Front half of the shell that straddles a robot's elbow. From the middle of the elbow axis, x runs along it, y to the rear and z up the arm.

- Elbow drum: 54 wide, radius 34. It turns in the fork, and the forearm, 59 in diameter from 46 below the axis, folds 125° forward.
- Upper-arm block: faces at y ±14, fixing points at x ±19, z 59, reached from the rear. Its leg, 28 wide, runs down inside the fork to the elbow axis, 28 to 32 from the middle on the side away from the drive's turning end.
- Side caps: 52 diameter, seated at x ±39, snapping into a 44 hole in a 1.5 wall.
- Drive: its turning end, 60 diameter, reaches x −33 in one arm and x 33 in the other. Its lead leaves at the middle.
- A flat cable, up to 12 × 2, runs down outside that end and must not touch it.
- Ring above: 64 diameter, from z 66.4.
- Rear half: meets this at y 0.
- One design for both arms; 200 a year.

Since the drive points left in one arm and right in the other, I make both sides of the cover alike and print one shape in PA12.

It is 82 wide, and its two arms have round ends and 2 mm outer walls, which thin to about 1 mm over the cable's channel. The fork clears the drum by 0.6. A scoop in the front lets the forearm fold to 125°. The front is left solid above the drum, because that bridge alone joins the arms.

In each arm a 1 mm wall stands 0.6 off the drive's turning end. Outside it lies the front half of a channel, 13 wide and 2.3 deep, for the flat cable, and the front half of a 26 mm window passes the drive's lead. The caps' seats are 1.5 thick.

Two bosses take tapping screws that come through the block from the rear, so the front shows none.

CAD program (FreeCAD, mm):

```python
"""Front elbow fork cover."""

import math
import FreeCAD as App
import Part
from FreeCAD import Vector

RANGES = {"elbow": (0, 125)}
WALL = 2
SEAM = 0.2  # each half stands back this far from a parting
GAP = 0.6  # between covers that move


def centred(rows):
    return [(z, -w, w, y0, y1, n) for z, w, y0, y1, n in rows]


ELBOW_R = 34
ELBOW_HALF = 27
ELBOW_CAP_R = 26
ELBOW_SEAT = 39
ELBOW_FORK_ROWS = centred([(-35.5, 41, -35.5, 35.5, 5.5), (4, 41, -35.5, 35.5, 5.5), (22, 39.5, -35, 35, 4.4), (42, 35.5, -33.5, 33.5, 2.8), (66, 32.5, -32.5, 32.5, 2.1)])
FORK_TIES = [(x, 59, -14, 14, 2.9, 38) for x in (-19, 19)]
X, Y = Vector(1, 0, 0), Vector(0, 1, 0)
FAR = 400
TIE_SEAT = 3  # plastic under a cover screw's head


def barrel(r, axis, a, b, at=(0, 0, 0)):
    return Part.makeCylinder(r, abs(b - a), Vector(*at) + axis * a, axis * (b - a))


def block(x0, x1, y0, y1, z0, z1):
    (x0, x1), (y0, y1), (z0, z1) = sorted((x0, x1)), sorted((y0, y1)), sorted((z0, z1))
    return Part.makeBox(x1 - x0, y1 - y0, z1 - z0, Vector(x0, y0, z0))


def spline(points, start, end):
    """A cubic edge through points at parameters 0, 1, 2..., with the given end derivatives."""
    last = len(points) - 1
    poles = [points[0], points[0] + start * (1 / 3), *points[1:-1], points[-1] - end * (1 / 3), points[-1]]
    for _ in range(40):  # each pass brings the inner poles closer by a factor of four or more
        for k in range(1, last):
            before = 1 / 4 if k == 1 else 1 / 6
            after = 1 / 4 if k == last - 1 else 1 / 6
            poles[k + 1] = (points[k] - poles[k] * before - poles[k + 2] * after) * (1 / (1 - before - after))
    curve = Part.BSplineCurve()
    curve.buildFromPolesMultsKnots(poles, [4] + [1] * (last - 1) + [4], [float(k) for k in range(last + 1)], False, 3)
    return curve.toShape()


def section(z, x0, x1, y0, y1, n):
    """A superellipse across Z."""
    x, half, mid, edges = (x0 + x1) / 2, (x1 - x0) / 2, (y0 + y1) / 2, []
    for high in (y1 - mid, y0 - mid):
        turns = [k * math.pi / 400 for k in range(401)]
        rise = [abs(math.sin(t)) ** (2 / n) if 0 < k < 400 else 0 for k, t in enumerate(turns)]
        fine = [Vector(x + half * math.copysign(abs(math.cos(t)) ** (2 / n), math.cos(t)), mid + high * r, z) for t, r in zip(turns, rise)]
        run = [0]
        for a, b in zip(fine, fine[1:]):
            run.append(run[-1] + (b - a).Length)
        points = [fine[0]]
        for k in range(1, 12):
            s = run[-1] * k / 12
            i = sum(r <= s for r in run) - 1
            points.append(fine[i] + (fine[i + 1] - fine[i]) * ((s - run[i]) / (run[i + 1] - run[i])))
        points.append(fine[-1])
        way = Vector(0, math.copysign(run[-1] / 12, high), 0)
        edges.append(spline(points, way, way * -1))
    return Part.Wire(edges)


def row_at(rows, x):
    """The row at x, on curves that pass through the given ones and never overshoot them."""
    steps = [b[0] - a[0] for a, b in zip(rows, rows[1:])]
    rates = [[(v - u) / h for u, v in zip(a, b)] for a, b, h in zip(rows, rows[1:], steps)]
    slopes = [rates[0], *([2 * p * q / (p + q) if p * q > 0 else 0 for p, q in zip(a, b)] for a, b in zip(rates, rates[1:])), rates[-1]]
    k = min(max(sum(r[0] <= x for r in rows) - 1, 0), len(steps) - 1)
    t, h = (x - rows[k][0]) / steps[k], steps[k]
    return [(1 + 2 * t) * (1 - t) ** 2 * a + t * (1 - t) ** 2 * h * p + t * t * (3 - 2 * t) * b + t * t * (t - 1) * h * q
            for a, b, p, q in zip(rows[k], rows[k + 1], slopes[k], slopes[k + 1])]


def closed(rows, root, depth):
    """Rows that close an end from root over depth: a round-edged drum about the rows' first width."""
    out = []
    for angle in range(0, 85, 12):
        t, f = math.sin(math.radians(angle)), math.cos(math.radians(angle))
        z, x0, x1, y0, y1, n = row_at(rows, root + depth * t)
        x, y, full = (x0 + x1) / 2, (y0 + y1) / 2, (1 - t**n) ** (1 / n)
        out.append((z, x + (x0 - x) * full, x + (x1 - x) * full, y + (y0 - y) * f, y + (y1 - y) * f, n))
    return out


def body(rows, wall, start, count):
    """A smooth solid through rising rows; with wall, the room inside it, which runs past the open end. start is the depth of the closed end."""
    def slope(k, i):
        a, b = rows[max(k - 1, 0)], rows[min(k + 1, len(rows) - 1)]
        return (b[i] - a[i]) / (b[0] - a[0])

    laid = [(r[0], *(r[i] + wall * math.hypot(1, slope(k, i)) * (1 if i % 2 else -1) for i in range(1, 5)), r[5]) for k, r in enumerate(rows)]
    low, high = rows[0][0] + start, rows[-1][0] + (1 if wall else 0)
    runs = [closed(laid, low, wall - start)[::-1], [row_at(laid, low + (high - low) * k / (count - 1)) for k in range(count)]]
    faces = [Part.Face(section(*r)) for r in (runs[0][0], runs[-1][-1])]
    for run in runs:
        faces += Part.makeLoft([section(*r) for r in run], False, False, False, 8).Faces
    shell = Part.makeCompound(faces)
    shell.sewShape(1e-4)
    return Part.makeSolid(shell.Shells[0])


def elbow_fork_skin(inset=0.0):
    return body(ELBOW_FORK_ROWS, inset, start=35.5, count=7)


RING = 30.5
FORK_WALL, FORK_WINDOW = (33.6, 34.6), 26  # x of the wall's faces; its hole for the driver's lead
CHANNEL, CHANNEL_DEPTH = 13, 2.3  # width and depth


def elbow_scoop(grow=0.0):
    """Room for the forearm when the elbow is fully bent."""
    w, h = ELBOW_HALF + GAP + grow + 0.2, 30 + grow
    room = block(-w, w, -h, h, -90, -10)
    room = room.makeFillet(14 + grow, [e for e in room.Edges if e.BoundBox.ZLength > 1])
    return room.rotated(Vector(0, 0, 0), X, -RANGES["elbow"][1])


notch, (near, far), top = ELBOW_HALF + GAP, FORK_WALL, RING
corners = [(far, 20), (far + CHANNEL_DEPTH, 20), (far + CHANNEL_DEPTH, top), (far, top + 9), (near - 1, top + 9), (far, top)]
channel = Part.Face(Part.makePolygon([Vector(x, -CHANNEL / 2, z) for x, z in corners + corners[:1]])).extrude(Y * CHANNEL)
middle = elbow_fork_skin(WALL / 2)

piece = elbow_fork_skin()
scoop_wall = elbow_scoop(WALL).cut([block(-50, 50, -90, 50, -50, 33), block(-50, 50, -4, 50, 0, 90), *[block(s * 19.5, s * 50, -14.5, 50, 0, 90) for s in (-1, 1)]])
piece = piece.cut(elbow_fork_skin(WALL).cut(scoop_wall))
bridge = (-50, -15.5)  # solid, where it carries the two arms
piece = piece.fuse(block(-50, 50, *bridge, 10, 63).common(middle))
piece = piece.cut(elbow_scoop())
opening = block(-notch, notch, -50, 50, -50, 33)
opening = opening.makeFillet(6, [e for e in opening.Edges if e.BoundBox.YLength > 1 and e.CenterOfMass.z > 32])
piece = piece.cut(opening)
piece = piece.cut(barrel(ELBOW_R + GAP, X, -notch + 0.1, notch - 0.1))
for s in (-1, 1):  # seats for the caps
    piece = piece.fuse(barrel(ELBOW_CAP_R - 0.4, X, s * (ELBOW_SEAT - 1.5), s * (ELBOW_SEAT + 0.5)))
    piece = piece.cut(barrel(ELBOW_CAP_R + 0.2, X, s * ELBOW_SEAT, s * 50))
    piece = piece.cut(barrel(23.5, X, s * 30, s * (ELBOW_SEAT - 1.5)))
piece = piece.cut(barrel(22, X, -50, 50))
piece = piece.cut(barrel(RING + 0.1, X, -near, near))
for s in (-1, 1):
    piece = piece.fuse(block(s * near, s * far, -50, 50, -50, top).common(middle))
piece = piece.cut(barrel(FORK_WINDOW / 2, X, -50, 50))
for way in (channel, channel.mirror(Vector(0, 0, 0), X)):  # left and right arm share it
    piece = piece.cut(way)

# All that lies before the covers' parting
piece = piece.common(block(-FAR, FAR, -FAR, -SEAM, -FAR, FAR))

# Bosses from the cover's wall to the face of the link between the halves. Each screw cuts its thread in this half
for x, z, front, back, d, length in FORK_TIES:
    piece = piece.fuse(barrel(1.55 * d, Y, front, -FAR, (x, 0, z)).common(middle))
for x, z, front, back, d, length in FORK_TIES:
    piece = piece.cut(barrel(0.39 * d, Y, front + 1, front - (length - TIE_SEAT - (back - front) + 0.7), (x, 0, z)))

result = piece.removeSplitter()
Part.show(result)
```
